We need the removable upper back of a benchtop oven. It keeps fingers off live and hot parts, and lets out the air that cools the cabinet.

x is from the middle, z up from the bench.

- Cabinet: outer faces at x ±240 and z 665. Its rear flanges form one flat plane.
- Screws, 4.2 mm tapping, into those flanges: x ±233 at z 200, 400 and 600; x -140, 0 and 140 at z 657.
- Apron below: upper edge at z 178.5, from which a lip runs inward to 11 mm inside the flanges' plane.
- Live connectors: about 42 mm inside, between z 361 and 493.
- An M4 earth stud will be welded inside at x 185, z 240.

Air enters low in the sides through 56 slots of 5 x 50 and carries off up to 260 W, an estimate still to be tested. The way out mustn't be narrower than the way in. Service staff take the cover off now and then; otherwise it carries no load. It may reach 70 °C. Annual need: 2,000.

Nothing loads this cover, so a flat sheet held at its sides and top is enough. Its lower edge lies free over 456 mm between the side flanges and gives when pressed; the apron's lip keeps the gap below it shut for the first 11 mm. I chose DC01 of 0.6 mm, laser-cut and powder-coated. At 478 x 485 it weighs about 1 kg and is easy to hold while the earth lead is undone. It needs no bends, as nine screws draw it onto the flanges.

Warm air rises, so the outlets sit high: two rows of 28 slots, centred at z 529 and 594. They are 5 x 50, like the inlets, and there are 56 of them, so the way out is as wide as the way in. A slot of 5 mm keeps a finger out. The lowest slot begins at z 504, above the live connectors, so nothing poked straight in meets them.

The outline stays 1 mm inside the cabinet's top and sides, with corners of 3 mm radius, and 0.5 mm above the apron. Either panel thus comes off without the other. The screw holes are 4.5 mm.

The part in CadQuery (millimetres):

```python
"""Rear cover. Origin: the middle of its lower edge."""

import cadquery as cq

LINING = 0.6
SHEET = 1
CLEAR = {3: 3.4, 4: 4.5, 5: 5.5, 6: 6.6, 8: 9}  # clearance holes
WIDTH = 480
HEIGHT = 635
FOOT_H = 30
SIDE = WIDTH / 2
TOP = FOOT_H + HEIGHT
EDGE_R = 3
SLOT_COUNT = 28
SLOT_PITCH = 11.8
SLOT_W = 5
SLOT_H = 50
FRAME_W = WIDTH - 2 * SHEET
REAR_SCREW_X = SIDE - 7
COVER_SCREWS = [(x, z) for x in (-REAR_SCREW_X, REAR_SCREW_X) for z in (200, 400, 600)]
TOP_SCREWS = [(x, TOP - 8) for x in (-140, 0, 140)]
FASCIA_H = 149
FASCIA_TOP = FOOT_H + FASCIA_H

high = TOP - SHEET - FASCIA_TOP
part = (
    cq.Workplane("XZ")
    .moveTo(0, high / 2)
    .rect(FRAME_W, high)
    .extrude(-LINING)
    .edges("|Y")
    .fillet(EDGE_R)
)
for down in (70, 135):  # as many slots let the air out as let it in
    slots = (
        cq.Workplane("XZ", origin=(0, 0, high - down))
        .rarray(SLOT_PITCH, 1, SLOT_COUNT, 1)
        .rect(SLOT_W, SLOT_H)
        .extrude(-LINING)
        .edges("|Y")
        .fillet(2)
    )
    part = part.cut(slots)

screws = (
    cq.Workplane("XZ")
    .pushPoints([(x, z - FASCIA_TOP) for x, z in COVER_SCREWS + TOP_SCREWS])
    .circle(CLEAR[4] / 2)
    .extrude(-LINING)
)
result = part.cut(screws)
```
